Between the copper winding and the steel stator of a 380 V spindle motor there must be insulation in every slot. Design the piece that lines one slot.

- Slot: 100 mm long, with straight sides. It is 4.09 mm wide at 27.8 mm from the motor's axis and 6.91 mm wide at its flat floor, 38.5 mm from the axis. The floor corners have a 1 mm radius.
- Wires: 65 of 0.6 mm, laid in through a 2.2 mm mouth on the axis side. They need as much of the slot's 58 mm² as possible.
- Wedge: a separate insulating U closes the slot on the axis side after winding. Its 4 mm legs go inside this piece.
- End turns: they start 3 mm beyond each end of the slot.
- Voltage: inverter pulses of about 540 V (380 × √2).
- Environment: dry, soaked in varnish; the steel can reach 100 °C if cooling fails.
- Quantity: 48,000 a year, 24 in each motor.

A thin wall leaves the slot to the copper, so the liner is one strip of 0.25 mm polyester film. It takes about 7 of the slot's 58 mm². The strip is cut and folded hot, so that it keeps its shape while it is pushed in from the end of the slot.

The section is a U that is open toward the motor's axis, because the wires come in from there. Its legs lean inward by 7.5° to lie flat on the slot's sides, and its outer corners have the slot's 1 mm radius. A square fold would stand off the floor and waste room. The legs run the slot's full height, from 27.8 to 38.5 mm, so the wedge's 4 mm legs overlap them and leave no bare steel beside the copper.

At 106 mm long, the liner stands 3 mm out of each end of the slot. That keeps the wires off the sharp edge of the steel and fills the distance to the end turns. Varnish fixes it after winding.

CAD program (OpenSCAD, mm):

```openscad
// Slot liner.

$fn = 96;

CORE_L = 100;
STATOR_BORE = 54;
SLOTS = 24;
SLOT_TOP_R = 27.8;
SLOT_FLOOR_R = 38.5;
SLOT_CORNER = 1;
TOOTH_W = 3.2;
FILM_T = 0.25;
CUFF = 3;

// Half the width of a stator slot between parallel teeth.
function slot_half(r) = r * tan(180 / SLOTS) - TOOTH_W / 2 / cos(180 / SLOTS);

// A stator slot on the x axis, from the radius top outward, less a lining.
module slot_section(top, inset = 0) {
    side = inset / cos(180 / SLOTS);
    corner = SLOT_CORNER - inset;
    corner_x = SLOT_FLOOR_R - inset - corner;
    corner_y = slot_half(corner_x) - side - corner / cos(180 / SLOTS);
    top_y = slot_half(top) - side;

    hull() {
        polygon([[top, -top_y], [corner_x, -corner_y], [corner_x, corner_y], [top, top_y]]);
        for (way = [-1, 1])
            translate([corner_x, way * corner_y])
                circle(r = corner);
    }
}

linear_extrude(height = CORE_L + 2 * CUFF)
    difference() {
        slot_section(SLOT_TOP_R);
        slot_section(STATOR_BORE / 2, FILM_T);
    }
```
